The front end of an air cylinder needs a cover that guides and seals the rod and stops the piston. All depths are from the cylinder body's front face, which the cover must not pass.

The body has a 42 mm seat, 6.35 mm deep, then a 40 H9 bore, clean from 7.2 to 10.4 mm. A retaining ring holds the cover; its rear face is at 3.75 mm and its eyes reach in to 16.3 mm from the axis. The piston's flat front must stop at 16.7 mm. Air enters through a 4 mm hole in the bore wall centred at 13.7 mm and must reach the piston.

The chromed rod is 15.96 mm. Seals: a 16 x 23 x 5 rod seal with a 20 mm scraper nose, and a 37.5 x 1.5 O-ring. Pressure is 1 MPa, the piston strikes with 8.5 kN, and 20 N acts across the rod 68.3 mm ahead of the face. We build 50,000 a year.

Turning it from 6061-T6 bar in one chucking puts the 16 mm bearing, the seal grooves and the 39.9 mm spigot on one axis. Anodising gives the bearing a hard surface, so I leave out a bush. The bearing is 10 mm long between its edges, and its front edge carries about 20 × 74.5 / 10 + 20 = 170 N.

A 41.9 mm flange bears on the ring and ends 0.3 mm short of the seat's shoulder, so the ring always takes the load. The 28 mm boss in front passes inside the ring's eyes and stays 0.5 mm below the face.

Behind the spigot the cover narrows to a 24 mm nose. A full-width end would cover the air hole. Less its chamfers, the nose meets the piston on 188 mm², or 45 MPa at 8.5 kN. The O-ring groove is 37.6 mm across, which squeezes the cord by about a fifth.

The part in CadQuery (millimetres):

```python
"""Collar. Its front face is at z = 0, 0.5 mm behind the cylinder body's front face, and depths run toward -z."""

import cadquery as cq

BORE = 40
EDGE = 0.3  # broken edges
LEAD_IN = 0.5  # chamfers where pieces enter each other
SEAT_D = 42
SEAT_DEPTH = 6.35
RING_DEPTH = 2
RING_THICKNESS = 1.75
COLLAR_DEPTH = 0.5
COLLAR_LENGTH = 16.2
BOSS_D = 28
BOSS_LENGTH = RING_DEPTH + RING_THICKNESS - COLLAR_DEPTH  # the air holds the flange against the retaining ring
BOSS_BLEND = 1
FLANGE_D = SEAT_D - 0.1  # clearance in the seat
FLANGE_PLAY = 0.3  # to the seat's shoulder: four lengths of +-0.05 and the anodising leave 0.06 at least, so the ring always seats
FLANGE_END = SEAT_DEPTH - FLANGE_PLAY - COLLAR_DEPTH
FLANGE_CHAMFER = 0.2  # clears the tool's radius in the seat's corner
SPIGOT_D = BORE - 0.1  # clearance in the anodised bore
SPIGOT_END = 10.2
NOSE_D = 24  # leaves the front port open to the piston's face
BEARING_D = 16
SEAL_MOUTH_D = 20
ROD_GROOVE_D = 23
ROD_GROOVE_FROM = 1.2
ROD_GROOVE_WIDTH = 4.5
GASKET_GROOVE_D = 37.6
GASKET_GROOVE_FROM = 6.9
GASKET_GROOVE_WIDTH = 2


def revolved(*points):
    """A solid revolved about z, from (diameter, z) corners."""
    return cq.Workplane("XZ").polyline([(d / 2, z) for d, z in points]).close().revolve(360, (0, 0, 0), (0, 1, 0))


def rims(*circles):
    """A filter for the circular edges with these (diameter, z)."""
    return lambda e: e.geomType() == "CIRCLE" and any(
        abs(2 * e.radius() - d) < 1e-3 and abs(e.Center().z - z) < 1e-3 for d, z in circles)


collar = revolved(
    (BEARING_D, 0), (BOSS_D, 0), (BOSS_D, -BOSS_LENGTH), (FLANGE_D, -BOSS_LENGTH), (FLANGE_D, -FLANGE_END), (SPIGOT_D, -FLANGE_END),
    (SPIGOT_D, -SPIGOT_END), (NOSE_D, -SPIGOT_END), (NOSE_D, -COLLAR_LENGTH), (BEARING_D, -COLLAR_LENGTH))

gasket_groove = (
    cq.Workplane("XY", origin=(0, 0, -GASKET_GROOVE_FROM))
    .circle(SEAT_D / 2).circle(GASKET_GROOVE_D / 2).extrude(-GASKET_GROOVE_WIDTH)
)
seal_mouth = cq.Workplane("XY").circle(SEAL_MOUTH_D / 2).extrude(-ROD_GROOVE_FROM)
rod_groove = cq.Workplane("XY", origin=(0, 0, -ROD_GROOVE_FROM)).circle(ROD_GROOVE_D / 2).extrude(-ROD_GROOVE_WIDTH)
collar = collar.cut(gasket_groove).cut(seal_mouth).cut(rod_groove)

collar = (
    collar
    .edges().filter(rims((BOSS_D, 0), (SEAL_MOUTH_D, 0), (FLANGE_D, -BOSS_LENGTH))).chamfer(EDGE)
    .edges().filter(rims((FLANGE_D, -FLANGE_END))).chamfer(FLANGE_CHAMFER)
    .edges().filter(rims((BOSS_D, -BOSS_LENGTH))).fillet(BOSS_BLEND)
    .edges().filter(rims((SPIGOT_D, -SPIGOT_END), (NOSE_D, -COLLAR_LENGTH), (BEARING_D, -COLLAR_LENGTH))).chamfer(LEAD_IN)
)

result = collar
```
